In a powered leg joint, this part fastens the gear's outer ring to the bearing housing, ends the link's travel and carries the encoder's read head. Heights run from the link's output face towards the housing. The gear ring is 110 mm across, from 20 to 44, with twelve M4 screws on a 102 mm circle; the housing's face is at 42. The link lies from -12 to 0. Its eye is 90 mm across. Its neck is 50 mm wide and swings 65° either way from its middle in some joints; in the rest it flares from that width by 5° a side and swings 60°. It stops against up to 250 N m. That middle lies 120° to one side of the motor in the left hip and right knee, and to the other side in the right hip and left knee. A 4 mm dowel stands in the housing towards the motor, 59.4 mm from the axis, and ends at 18. The read head faces a 93 mm code ring at 2 to 8, is held by one M3 screw at 51 mm radius, and its 2.5 mm lead leaves at 8. A guard of 127 mm bore turns outside. Four a year.

Most of this part is round, so I turn it from 7075 and mill only the rim. A 2 mm sleeve centres the gear ring and ends at 41.5, half a millimetre short of the housing, so the screws clamp the gear and not the sleeve. A 6 mm web takes the screw heads and the read head.

Below the web, a rim of 111 mm bore and 125 mm outside does the stopping. I mill a window whose edges lie flat against the neck at both ends of its swing. At 250 N m the contact, 53 mm out, sees 4.7 kN on about 7.7 × 10 mm, or 61 MPa, which 7075 bears. Past the stops the rim is cut back to height 0 to save weight.

Two blind dowel holes, 120° to either side of the window's middle, let one part serve both kinds of joint and keep it from going on a screw hole off. They don't keep it out of the wrong one of the two: there the link can still be bolted on, and swing up to 120° past its proper end, which could break the wearer's leg. So I engrave each hole's joints below it on the rim's outside, in letters 3 mm high and 0.3 mm deep: L HIP and R KNEE at the hole clockwise from the window, seen from the housing, and R HIP and L KNEE at the other. Letters can be misread, so each link must also be swung to both stops by hand before its motor is powered. A 10.5 mm hole in the rim passes the read head's plug and takes a grommet.

The model, in build123d:

```python
"""Flexspline housing."""

import math
from functools import cache
from build123d import *

HIP_RANGE = (-20, 110)
CLEAR = {2: 2.4, 3: 3.4, 4: 4.5, 5: 5.5, 6: 6.6, 8: 8.4}
LEAD_IN = 0.4
GEAR_D = 110
RING_FACE = 20
PLATE_FOOT = 42
PLATE_TOP = 53
CODE_RING_D = 93
GEAR_CIRCLE = 102
DRUM_D, DRUM_LIP, STOP_BORE, STOP_D, STOP_END = 114, 14, 111, 125, -10
DRUM_STEP, DRUM_DOWEL, DRUM_DOWEL_D, DRUM_DOWEL_L = 21, 59.4, 4, 35
NECK_ANGLE, HIP_NECK = 120, 50  # middle of the link's swing, from the motor; width of the hip arm at the stops
UP = (Align.CENTER, Align.CENTER, Align.MIN)


def polar(radius, angle, about=(0, 0)):
    return about[0] + radius * math.cos(math.radians(angle)), about[1] + radius * math.sin(math.radians(angle))


def circle_of(diameter, count, start=0):
    return [polar(diameter / 2, start + 360 * k / count) for k in range(count)]


def post(d, z0, z1, spots=((0, 0),), on=Plane.XY, mode=Mode.ADD):
    with Locations(*[Location(on) * Pos(x, y, min(z0, z1)) for x, y in spots]):
        Cylinder(d / 2, abs(z1 - z0), align=UP, mode=mode)


def bore(d, z0, z1, spots=((0, 0),), on=Plane.XY):
    post(d, z0, z1, spots, on, Mode.SUBTRACT)


def corners(points):
    """Each corner (x, y, radius) of an outline as the start, middle and end of its round."""
    out = []
    for before, here, after in zip(points[-1:] + points[:-1], points, points[1:] + points[:1]):
        p, radius = Vector(*here[:2]), here[2] if len(here) > 2 else 0
        u, v = (Vector(*before[:2]) - p).normalized(), (Vector(*after[:2]) - p).normalized()
        half = math.radians(u.get_angle(v)) / 2
        reach = radius / math.tan(half) if radius else 0
        out.append((p + u * reach, p + (u + v).normalized() * (radius / math.sin(half) - radius), p + v * reach) if radius else (p, p, p))
    return out


def outline(*points):
    """A face of straight sides and round corners."""
    rounds, edges = corners(list(points)), []
    for (a, m, b), following in zip(rounds, rounds[1:] + rounds[:1]):
        if (a - b).length > 1e-6:
            edges.append(Edge.make_three_point_arc(a, m, b))
        if (b - following[0]).length > 1e-6:
            edges.append(Edge.make_line(b, following[0]))
    face = Face(Wire(edges))
    return face if face.normal_at().Z > 0 else -face


def both_edges(*points):
    return outline(*points, *[(p[0], -p[1], *p[2:]) for p in reversed(points) if p[1]])


def slab(face, z0, z1, on=Plane.XY, mode=Mode.ADD):
    extrude(Location(on) * Pos(0, 0, z0) * face, amount=z1 - z0, dir=on.z_dir, mode=mode)


def pocket(face, z0, z1, on=Plane.XY):
    slab(face, z0, z1, on, Mode.SUBTRACT)


def turned(*profile, mode=Mode.ADD):
    """A solid of revolution from corners (diameter, z)."""
    revolve(Plane.XZ * outline(*[(d / 2, *rest) for d, *rest in profile]), Axis.Z, mode=mode)


SIDE = Plane.YZ  # sketches in y and z, raised along x
GEAR_HOLES = circle_of(GEAR_CIRCLE, 12, 15)
SWING = (HIP_RANGE[1] - HIP_RANGE[0]) / 2
READ_HEAD_AT = (-GEAR_CIRCLE / 2, 0)
READ_HEAD_LEAD = 8
DRUM_BUSH = 10.5
MARKS = {-1: "L HIP  R KNEE", 1: "R HIP  L KNEE"}  # the joints that each dowel hole is for, by its side of the window
STROKES = {"E": "17 13 46 79", "H": "17 39 46", "I": "28", "K": "17 43 49", "L": "17 79", "N": "17 19 39", "P": "17 13 36 46", "R": "17 13 36 46 59"}  # between points that lie like a telephone's keys


def engrave(text, angle, height):
    """Letters 3 high and 0.3 deep round the rim's outside, with their middle at that angle and height."""
    key = lambda k: (0.8 * ((int(k) - 1) % 3 - 1), height + 1.5 * (1 - (int(k) - 1) // 3))
    for n, letter in enumerate(text):
        on = Plane(Rot(0, 0, angle + 2.8 * (n - (len(text) - 1) / 2)) * Location(SIDE))
        for start, end in STROKES.get(letter, "").split():
            a, b = key(start), key(end)
            way = math.degrees(math.atan2(b[1] - a[1], b[0] - a[0]))
            pocket(outline(polar(0.2, way - 90, a), polar(0.2, way - 90, b), polar(0.2, way + 90, b), polar(0.2, way + 90, a)), STOP_D / 2 - 0.3, STOP_D / 2 + 1, on)


@cache
def make_flexspline_housing():
    """The drum round the gear. What is left of its rim stops the link both ways. It seats only with the bearing housing's dowel in one of its two holes, for a link on
    this or that side of the motor; in the wrong one the rim blocks part of the link's swing, but the link can still be bolted on and pass its proper end, so each hole's joints are engraved below it."""
    root = polar(HIP_NECK / 2, SWING + 90)
    with BuildPart() as piece:
        turned((GEAR_D + 2 * LEAD_IN, PLATE_FOOT - 0.5), (GEAR_D, PLATE_FOOT - 0.5 - LEAD_IN), (GEAR_D, RING_FACE), (CODE_RING_D, RING_FACE), (CODE_RING_D, DRUM_LIP), (STOP_BORE, DRUM_LIP),
               (STOP_BORE, STOP_END), (STOP_D, STOP_END), (STOP_D, DRUM_STEP), (DRUM_D, DRUM_STEP), (DRUM_D, PLATE_FOOT - 0.5))
        pocket(both_edges(root, polar(80, SWING, root), (80, 80)), STOP_END, DRUM_LIP)
        pocket(both_edges((0, 0), polar(80, SWING + 52), (-80, 80)), STOP_END, 0)
        bore(CLEAR[4], DRUM_LIP, RING_FACE, GEAR_HOLES)
        bore(3, DRUM_LIP, RING_FACE, [READ_HEAD_AT])
        bore(DRUM_DOWEL_D + 0.2, PLATE_TOP - DRUM_DOWEL_L - 1, DRUM_STEP, [polar(DRUM_DOWEL, side * NECK_ANGLE) for side in (1, -1)])
        bore(DRUM_BUSH, -STOP_D / 2 - 1, -STOP_BORE / 2 + 1, [(0, READ_HEAD_LEAD)], SIDE)
        for side, joints in MARKS.items():
            engrave(joints, side * NECK_ANGLE, 10)
    return piece.part


result = make_flexspline_housing()
```
